Stations are in millimetres behind the motor's mounting face. This shaft carries a servo rotor at 6,000 rpm, a belt pulley in front and an encoder behind.

- Front end, to -30: a 14 mm bore pulley from -22 to -4.5, with a 5 × 5 × 14 key, a spacer seated at 0 and an M14 × 1 nut from -30 to -23.
- Front bearing: 17 mm bore, 5.5 to 17.5.
- Rotor core: 20.94 mm bore, 20.5 to 90.5, pressed on from the front.
- Rear bearing: 12 mm bore, 96 to 106, held by a 1 mm circlip behind.
- Encoder: male 1:3 cone entering the end at 112, gauge diameter 6.5 mm at 2 mm deep, drawn in by an M4 screw that reaches station 100.

The belt pulls 350 N at -13.25; peak torque is 8 Nm, which takes a pull of at least 503 N at the pulley's pitch radius of 15.9 mm. 6,000 a year.

Everything slides on from one end or the other, so the diameters step up to a single collar. C45 bar is turned, keyseated, and ground on the journals.

From the front the steps are 14, 17 and 21 mm. The core's seat gives 0.06 mm of interference, and the 25 mm collar stops the core at 90.5. Behind it a 17 mm neck forms the rear bearing's shoulder, and an 11.5 mm groove takes the circlip. Both journals are 0.01 mm over size, for a press fit.

Undercuts 1.5 mm wide let the wheel run out at the shoulders. The one behind the pulley is the weak section: at peak torque, 503 N × 13.25 mm on 13.5 mm gives 27.6 N/mm² in bending, and 8 Nm gives 16.6 N/mm² in shear. Together that is √(27.6² + 3 × 16.6²) = 40 N/mm², where C45 yields at about 300.

The keyseat is 3 mm deep and ends before the nut's thread. The front end has a 60 degree centre, tapped M5. The rear end has the 1:3 taper, with an M4 thread below it.

The model, in FreeCAD:

```python
"""Shaft."""

from math import radians, tan
import FreeCAD as App
import Part
from FreeCAD import Vector

FRONT_L = 23
STACK_L = 65
REAR_AT = FRONT_L + STACK_L
SEAT_FLOOR = 3.5
FRONT_BEARING, REAR_BEARING = (17, 40, 12, 24.4), (12, 32, 10, 18.4)
WAVE_GAP = 2
FRONT_BEARING_AT = SEAT_FLOOR + WAVE_GAP
REAR_SEAT_AT = 8
REAR_BEARING_AT = REAR_AT + REAR_SEAT_AT
SHEET = 0.5
REGISTER_SHEETS = 5
ACTIVE_AT = FRONT_L + REGISTER_SHEETS * SHEET
ACTIVE_L = STACK_L - 2 * REGISTER_SHEETS * SHEET
DISC_T = 5
END_D = 14
END_L = 30
END_PLAY = 0.02
CENTRE_SINK, CENTRE_M, CENTRE_DEPTH = 7.5, 5, 12.5
KEY_W = 5
KEY_L = 14
KEY_DEPTH = 3
KEY_AT = -13
JOURNAL_OVER = 0.01  # m5
CORE_SEAT_D = 21
COLLAR_D = 25
COLLAR_L = 2.5
NECK_D = 17
UNDERCUT_W, UNDERCUT, LEAD_IN = 1.5, 0.25, 0.5
CLIP_GROOVE_D = 11.5
CLIP_GROOVE_W = 1.1
SHAFT_END = 112
TAPER, TAPER_GAUGE_D, TAPER_GAUGE_AT, TAPER_DEPTH, DRAW_THREAD_L = 1 / 3, 6.5, 2, 7.4, 10  # encoder seat
ENCODER_GAUGE_AT = 3
ENCODER_AT = SHAFT_END - TAPER_GAUGE_AT - ENCODER_GAUGE_AT


def slope(length, angle):
    return length * tan(radians(angle))


def lathe(profile):
    """Revolves an (r, z) profile about z."""
    points = [Vector(r, 0, z) for r, z in profile]
    face = Part.Face(Part.makePolygon(points + points[:1]))
    return face.revolve(Vector(0, 0, 0), Vector(0, 0, 1), 360)


def drilled(d, depth, at, way, core, core_depth):
    """The profile of a blind tapped hole from z = at. It runs on at its core size."""
    point = slope(core / 2, 20)
    return [(0, at), (d / 2, at), (d / 2, at + way * depth), (core / 2, at + way * depth),
            (core / 2, at + way * core_depth), (0, at + way * (core_depth + point))]


END_R = (END_D - END_PLAY) / 2
FRONT_JOURNAL_R, REAR_JOURNAL_R = (FRONT_BEARING[0] + JOURNAL_OVER) / 2, (REAR_BEARING[0] + JOURNAL_OVER) / 2
FRONT_SHOULDER = FRONT_BEARING_AT + FRONT_BEARING[2]
COLLAR_AT = ACTIVE_AT + ACTIVE_L + DISC_T
CLIP_AT = REAR_BEARING_AT + REAR_BEARING[2]
CENTRE_DRILL, CENTRE_DRILL_DEPTH, DRAW_DRILL, DRAW_DRILL_L = 4.2, 16, 3.3, 13
TAPER_MOUTH_R = (TAPER_GAUGE_D + TAPER * TAPER_GAUGE_AT) / 2
TAPER_FLOOR_R = TAPER_MOUTH_R - TAPER * (TAPER_GAUGE_AT + ENCODER_GAUGE_AT) / 2

seat, taper_end = CORE_SEAT_D / 2, ENCODER_AT
shaft = lathe([(0, -END_L), (END_R - 0.7, -END_L), (END_R, 0.7 - END_L), (END_R, 0),
               (FRONT_JOURNAL_R - LEAD_IN, 0), (FRONT_JOURNAL_R, LEAD_IN), (FRONT_JOURNAL_R, FRONT_SHOULDER),
               (seat - LEAD_IN, FRONT_SHOULDER), (seat, FRONT_SHOULDER + LEAD_IN), (seat, COLLAR_AT),
               (COLLAR_D / 2, COLLAR_AT), (COLLAR_D / 2, COLLAR_AT + COLLAR_L), (NECK_D / 2, COLLAR_AT + COLLAR_L),
               (NECK_D / 2, REAR_BEARING_AT), (REAR_JOURNAL_R, REAR_BEARING_AT), (REAR_JOURNAL_R, SHAFT_END - LEAD_IN),
               (REAR_JOURNAL_R - LEAD_IN, SHAFT_END), (0, SHAFT_END)])
# Fillet between the collar and the neck
neck_edges = [e for e in shaft.Edges
              if isinstance(e.Curve, Part.Circle)
              and abs(e.Curve.Radius - NECK_D / 2) < 1e-4
              and abs(e.Curve.Center.z - COLLAR_AT - COLLAR_L) < 1e-4]
shaft = shaft.makeFillet(0.8, neck_edges)

# Undercuts at the ground shoulders, and the circlip's groove
for r, at, width in ((END_R - UNDERCUT, -UNDERCUT_W, UNDERCUT_W), (FRONT_JOURNAL_R - UNDERCUT, FRONT_SHOULDER - UNDERCUT_W, UNDERCUT_W),
                     (REAR_JOURNAL_R - UNDERCUT, REAR_BEARING_AT, UNDERCUT_W), (CLIP_GROOVE_D / 2, CLIP_AT, CLIP_GROOVE_W)):
    shaft = shaft.cut(lathe([(r, at), (r + 1, at), (r + 1, at + width), (r, at + width)]))

# Centre hole
shaft = shaft.cut(lathe(drilled(CENTRE_M, CENTRE_DEPTH, -END_L, 1, CENTRE_DRILL, CENTRE_DRILL_DEPTH)))
shaft = shaft.cut(lathe([(0, -END_L), (CENTRE_SINK / 2, -END_L), (0, slope(CENTRE_SINK / 2, 60) - END_L)]))

# Encoder seat: taper 1:3 to DIN ISO 3040, and the thread of its draw screw
shaft = shaft.cut(lathe([(0, SHAFT_END), (TAPER_MOUTH_R, SHAFT_END), (TAPER_FLOOR_R, taper_end),
                         (TAPER_FLOOR_R, SHAFT_END - TAPER_DEPTH), (0, SHAFT_END - TAPER_DEPTH)]))
shaft = shaft.cut(lathe(drilled(4, DRAW_THREAD_L, SHAFT_END - TAPER_DEPTH, -1, DRAW_DRILL, DRAW_DRILL_L)))

# Keyway
x, y = KEY_W / 2, END_D / 2
low, high = KEY_AT - (KEY_L - KEY_W) / 2, KEY_AT + (KEY_L - KEY_W) / 2
slot = Part.Wire([
    Part.LineSegment(Vector(x, y, low), Vector(x, y, high)).toShape(),
    Part.Arc(Vector(x, y, high), Vector(0, y, high + x), Vector(-x, y, high)).toShape(),
    Part.LineSegment(Vector(-x, y, high), Vector(-x, y, low)).toShape(),
    Part.Arc(Vector(-x, y, low), Vector(0, y, low - x), Vector(x, y, low)).toShape(),
])
shaft = shaft.cut(Part.Face(slot).extrude(Vector(0, -KEY_DEPTH, 0)))

result = shaft.removeSplitter()
Part.show(result)
```
